The front of a tilting drone camera needs a frame that closes the housing and presents the lens. Distances run forward from the tilt axis.

- Rear housing: mouth at 5.5 mm, 21.8 x 13.6 mm outside, 19.7 x 11.5 inside.
- Sensor board: front face at 0.7 mm, to be clamped from the front. Two 1.4 mm screws, 7.6 mm each side of centre, come through it from behind and end at 4.9 mm.
- Sensor block: 8.5 mm square, ending at 4.5 mm. Lens barrel: 7.2 mm across, ending at 9.4 mm.
- A dark face window, 19.6 x 10.6 x 0.5 mm with 3 mm corners and a 7.4 mm hole for the lens, is glued on the front and should lie flush.
- Cheeks stand 12.6 mm each side of centre; gears beside the housing should be mostly hidden from ahead.
- No point may swing further than 12.5 mm from the axis, or it nears the ground.

One ABS moulding frames the lens, locates the housing and clamps the sensor.

At its back edge it is 24.4 mm wide, more than the housing, so it hides most of the gears and still clears each cheek by 0.4 mm. It tapers to 21.8 x 12.2 mm at the front, 9.5 mm from the axis. The furthest corner then swings at √(9.5² + 6.1²) = 11.3 mm.

A lip 1 mm deep, 19.6 x 11.4 mm, enters the housing with about 0.05 mm clear each side and centres the two. Two 3.3 mm bosses reach back to the sensor board, so the screws that close the camera also clamp it, with 4.2 mm of thread in each boss.

The front has a recess 0.5 mm deep for the window, 0.1 mm clear all round, over a 1.1 mm wall. The 7.4 mm lens hole clears the barrel by 0.1 mm, and the barrel's end stays 0.1 mm behind the front edge.

Solid sides would be 3.4 mm thick, three times the wall round the lens, and would sink where they show. So each has a slot cored into its back edge, from 9.9 to 10.9 mm off centre and 2 mm deep, with 1.1 to 1.3 mm of wall outside it. The slot is 10 mm high on its inner side and 7.6 mm on its outer, to follow the rounded corners, where the rim is thickest at about 2.4 mm; the housing's rim still bears above and below it.

CAD program (build123d, mm):

```python
"""Camera bezel. The tilt axis is x, and the camera looks along -y: a distance forward of the axis is a negative y."""

import math
from collections import namedtuple
from build123d import *

WALL = 1.1
DRAFT, STEEP = 1.0, 0.7  # degrees: on most walls, and on deep ribs, bosses and pins
PLAY = 0.1
Screw = namedtuple("Screw", "d pilot clear well boss")
SHELL_SCREW = Screw(1.7, 1.35, 1.9, 3.6, 3.8)
SMALL_SCREW = Screw(1.4, 1.1, 1.6, 3.1, 3.2)
CAMERA_WIDE = 21.8
CAMERA_HIGH = 13.6
BEZEL_FROM = -5.5
BEZEL_TO = -9.5
BEZEL_WIDE, FACE, FACE_THICK, BARREL_D = 24.4, (19.6, 10.6, 3), 0.5, 7.2
CAMERA_SCREW_X = 7.6


def pair(*spots):
    """Each spot, and its mirror image on the left."""
    return [(side * x, y) for x, y in spots for side in (1, -1)]


def outline(corners, inset=0.0):
    """A sketch through corners (x, y) or (x, y, radius), drawn in by inset."""
    with BuildSketch() as sketch:
        Polygon(*(c[:2] for c in corners), align=None)
        for x, y, r in (c for c in corners if len(c) > 2 and c[2]):
            fillet(sketch.vertices().sort_by_distance((x, y, 0))[0], r)
        if inset:
            offset(amount=-inset, kind=Kind.INTERSECTION)
    return sketch.sketch


def discs(d, *spots):
    with BuildSketch() as sketch:
        with Locations(*spots or [(0, 0)]):
            Circle(d / 2)
    return sketch.sketch


def oblongs(wide, long, *spots, r=0.0, turn=0.0):
    with BuildSketch() as sketch:
        with Locations(*spots or [(0, 0)]):
            RectangleRounded(wide, long, r, rotation=turn) if r else Rectangle(wide, long, rotation=turn)
    return sketch.sketch


def prism(sketch, start, end, draft=DRAFT, along="z", twin=False):
    """The sketch at start, extruded to end and narrowing by its draft. Along x the sketch is (y, z), along y it is (x, z). twin: on the left too."""
    plane, way = {"x": (Plane.YZ, 1), "y": (Plane.XZ, -1), "z": (Plane.XY, 1)}[along]
    solids, high = [], abs(end - start)
    for face in sketch.faces():
        solid = extrude(face, high, dir=(0, 0, 1), clean=False, mode=Mode.PRIVATE).solid()
        if draft:
            solid = solid.draft([f for f in solid.faces() if abs(f.normal_at().Z) < 0.5], Plane.XY, draft)
        if any(e.geom_type not in (GeomType.LINE, GeomType.CIRCLE) for e in solid.edges()) and draft:
            far = face.outer_wire().offset_2d(-high * math.tan(math.radians(draft)), Kind.INTERSECTION)
            solid = loft([face, Pos(0, 0, high) * Face(far)], ruled=True, clean=False, mode=Mode.PRIVATE).solid()
        solid = solid if way * (end - start) > 0 else solid.mirror(Plane.XY)
        solids.append(plane.offset(way * start) * solid)
    return solids + [s.mirror(Plane.YZ) for s in solids if twin]


def pad(*sizes, **options):
    add(prism(*sizes, **options))


def pocket(*sizes, **options):
    add(prism(*sizes, **options), mode=Mode.SUBTRACT)


def pilot_holes(screw, spots, face, bottom, along="z"):
    deep = screw is SHELL_SCREW
    pocket(discs(screw.pilot + 0.06 * deep, *spots), face, bottom, STEEP * deep, along=along)


screws, floor = pair((CAMERA_SCREW_X, 0)), BEZEL_TO + FACE_THICK + WALL
with BuildPart() as part:
    loft([Plane.XZ.offset(-y) * oblongs(wide, high, r=r) for y, wide, high, r in
          ((BEZEL_FROM, BEZEL_WIDE, CAMERA_HIGH, 3), (BEZEL_FROM - 2, BEZEL_WIDE - 0.5, CAMERA_HIGH - 0.3, 3.3), (BEZEL_TO, FACE[0] + 2.2, FACE[1] + 1.6, FACE[2] + 0.7))])
    pocket(oblongs(FACE[0] + 2 * PLAY, FACE[1] + 2 * PLAY, r=FACE[2]), BEZEL_TO + FACE_THICK, BEZEL_TO - 1, 0, "y")
    # A lip locates it in the back shell, and two bosses clamp the sensor board
    pad(oblongs(CAMERA_WIDE - 2.2, CAMERA_HIGH - 2.2, r=1.2), BEZEL_FROM - 0.1, BEZEL_FROM + 1, along="y")
    pocket(oblongs(CAMERA_WIDE - 4.2, CAMERA_HIGH - 4.2, r=1), BEZEL_FROM + 1.1, floor, along="y")
    pad(discs(SMALL_SCREW.boss + 0.1, *screws), floor - 0.3, -0.7, STEEP, "y")
    pilot_holes(SMALL_SCREW, screws, -0.7, floor + 0.5, "y")
    pocket(discs(BARREL_D + 0.2), floor + 0.5, BEZEL_TO - 1, 0, "y")
    # A slot cored into the back edge of each side keeps it from sinking; its ends slant to follow the rounded corners
    near, far = CAMERA_WIDE / 2 - 1, BEZEL_WIDE / 2 - 1.3
    pocket(outline([(near, -5), (far, -3.8), (far, 3.8), (near, 5)]), BEZEL_FROM + 0.1, BEZEL_FROM - 2, along="y", twin=True)

result = part.part
```
